Beam for a robot's suction gripper, which lifts lamps out of deep trays.

Zero is the shoulder of the adapter on the robot's flange.
- Adapter: a 35.8 mm spigot, 48 mm long, enters the beam. It has M6 threads on one side at 12 and 36.
- Far end: a bought vacuum ejector seats at 1,160 with a 35.6 mm spigot, 20 mm long, and an M6 thread on the same side, 9 mm before its shoulder.
- Three cup carriers clamp round the beam, centred at 580, 800 and 1,050. They will be bored to suit it.
- A lamp of 1.5 kg hangs at 815 on average and may sag the beam by 1.5 mm at most.
- The wrist's torque is nearly used up, so the beam may weigh 1 kg.

300 a year, for dry indoor use.

Both spigots want a 36 mm bore, so the beam is a tube and only its wall is open. Sag and weight settle it. With a 2 mm wall, in aluminium, the lamp bends it by 14.7 × 815³ / (3 × 70,000 × 43,200) = 0.9 mm. A 1 mm wall would sag 1.9 mm. A 3 mm wall would weigh 1.15 kg, where 2 mm comes to 0.75 kg. Steel of the same size would weigh almost three times that.

So it is stock tube, 40 × 2 mm in 6061-T6, sawn to 1,160 mm.

Holes of 6.6 mm at 12, 36 and 1,151 go through one wall only, for the M6 screws into adapter and ejector. They are drilled in one jig and lie in line, so the ejector points the right way. The tube has no cross holes at the carriers, since no pin, screw or air would go through them. The carriers clamp on the plain outside, which lets them be moved for another lamp.

The part in build123d (millimetres):

```python
"""Gripper bar, along z. Here z = 0 is the face of the robot's flange; the adapter's shoulder, the brief's zero, is at z = 110."""

import math
from collections import namedtuple
from functools import cache
from build123d import *

LEAD_IN = 0.8
CLEAR = {3: 3.4, 4: 4.5, 5: 5.5, 6: 6.6, 8: 9, 10: 11, 12: 13.5, 16: 17.5, 20: 22}
SLOT_FLOAT = 1
HERE = Location()
REAR = Plane.XZ.location  # points (x, z), levels along -y
CENTRE = ((0, 0),)


def polar(r, angle, x=0, y=0):
    return x + r * math.cos(math.radians(angle)), y + r * math.sin(math.radians(angle))


def corners(x0, y0, x1, y1, *radius):
    return [(x, y, *radius) for x, y in ((x0, y0), (x1, y0), (x1, y1), (x0, y1))]


def level(z):
    return Pos(0, 0, z)


BAR_D = 40
BAR_FROM = 110
BAR_TO = 1270
Holes = namedtuple("Holes", "on at z0 z1 d kind fine", defaults=["drill", False])  # drill, tap, ream or spot (flat bottom)
Seat = namedtuple("Seat", "on at z0 z1 d cored lead", defaults=[0, LEAD_IN])  # a bored seat, opened from its cored size
Slot = namedtuple("Slot", "on z0 z1 d at", defaults=[CENTRE])  # for a dowel, which it leaves free along x
Facing = namedtuple("Facing", "on area z0 z1")  # a rectangle that is face-milled
RingFace = namedtuple("RingFace", "on z0 z1 d inner")  # a ring face round a boss
BackFace = namedtuple("BackFace", "on z0 z1 d inner")  # the back of a round flange, cut from its front


def outline(points):
    """A face through corners (x, y) or (x, y, radius)."""
    face = Face(Wire.make_polygon([p[:2] for p in points]))
    for radius in {p[2] for p in points if len(p) > 2}:
        spots = [Vector(p[:2]) for p in points if p[2:] == (radius,)]
        face = face.fillet_2d(radius, [v for v in face.vertices() if any((Vector(v) - s).length < 1e-5 for s in spots)])
    return face if face.normal_at().Z > 0 else -face


def wrap(circles, grow=0):
    """The face inside a band round circles (x, y, r), which are listed anticlockwise; one with a negative radius presses on it from outside."""
    circles = [(x, y, r + grow) for x, y, r in circles]
    if len(circles) == 1:
        return Face(Wire.make_circle(circles[0][2], Plane(circles[0][:2])))
    pairs = list(zip(circles, circles[1:] + circles[:1]))
    ways = [math.degrees(math.atan2(b[1] - a[1], b[0] - a[0]) - math.acos((a[2] - b[2]) / math.dist(a[:2], b[:2]))) for a, b in pairs]
    band = []
    for k, (a, b) in enumerate(pairs):
        turned = (ways[k] - ways[k - 1]) % 360 - 360 * (a[2] < 0)
        band.append(Edge.make_three_point_arc(*[polar(a[2], ways[k - 1] + turned * t, *a[:2]) for t in (0, 0.5, 1)]))
        band.append(Edge.make_line(polar(a[2], ways[k], *a[:2]), polar(b[2], ways[k], *b[:2])))
    return Face(Wire(band))


def revolved(profile):
    return Solid.revolve(REAR * outline(profile), 360, Axis.Z)


def spin(profile, on=HERE, mode=Mode.ADD):
    """Revolves a profile of (r, z) or (r, z, radius) about z."""
    add(on * revolved(profile), mode=mode)


def pad(face, z0, z1, on=HERE, mode=Mode.ADD):
    add(on * Solid.extrude(level(z0) * face, (0, 0, z1 - z0)), mode=mode)


def machine(features):
    """Cuts the listed faces and seats, and then the holes."""
    holes = {}
    for f in features:
        if isinstance(f, Facing):
            pad(outline(corners(*f.area)), f.z0, f.z1, f.on, Mode.SUBTRACT)
        elif isinstance(f, (RingFace, BackFace)):
            spin(corners(f.inner / 2, f.z0, f.d / 2, f.z1), f.on, Mode.SUBTRACT)
        elif isinstance(f, Slot):
            pad(wrap([(x, 0, f.d / 2) for x in (-SLOT_FLOAT, SLOT_FLOAT)]), f.z0, f.z1, f.on, Mode.SUBTRACT)
        elif isinstance(f, Seat):
            mouth = [(f.d / 2, f.z0 + math.copysign(f.lead, f.z1 - f.z0))] if f.lead else []
            for spot in f.at:
                spin([(0, f.z1), (f.d / 2, f.z1), *mouth, (f.d / 2 + f.lead, f.z0), (0, f.z0)], f.on * Pos(*spot), Mode.SUBTRACT)
        else:
            holes.setdefault(f.kind, []).extend(f.on * Solid.make_cylinder(f.d / 2, abs(f.z1 - f.z0), Plane((*spot, min(f.z0, f.z1)))) for spot in f.at)
    for alike in holes.values():
        add(alike, mode=Mode.SUBTRACT)


BAR_BORE, BAR_SCREWS = BAR_D - 4, [(0, BAR_FROM + 12), (0, BAR_FROM + 36)]
EJECTOR_THREAD = Holes(REAR, [(0, -9)], BAR_BORE / 2, 6, 6)
EJECTOR_SCREW = (0, BAR_TO + EJECTOR_THREAD.at[0][1])
GRIPPER_BAR_CUTS = [Holes(REAR, [*BAR_SCREWS, EJECTOR_SCREW], BAR_D / 2, 14, CLEAR[6])]


@cache
def make_gripper_bar():
    with BuildPart() as tube:
        spin(corners(BAR_BORE / 2, BAR_FROM, BAR_D / 2, BAR_TO))
        machine(GRIPPER_BAR_CUTS)
    return tube.part


result = make_gripper_bar()
```
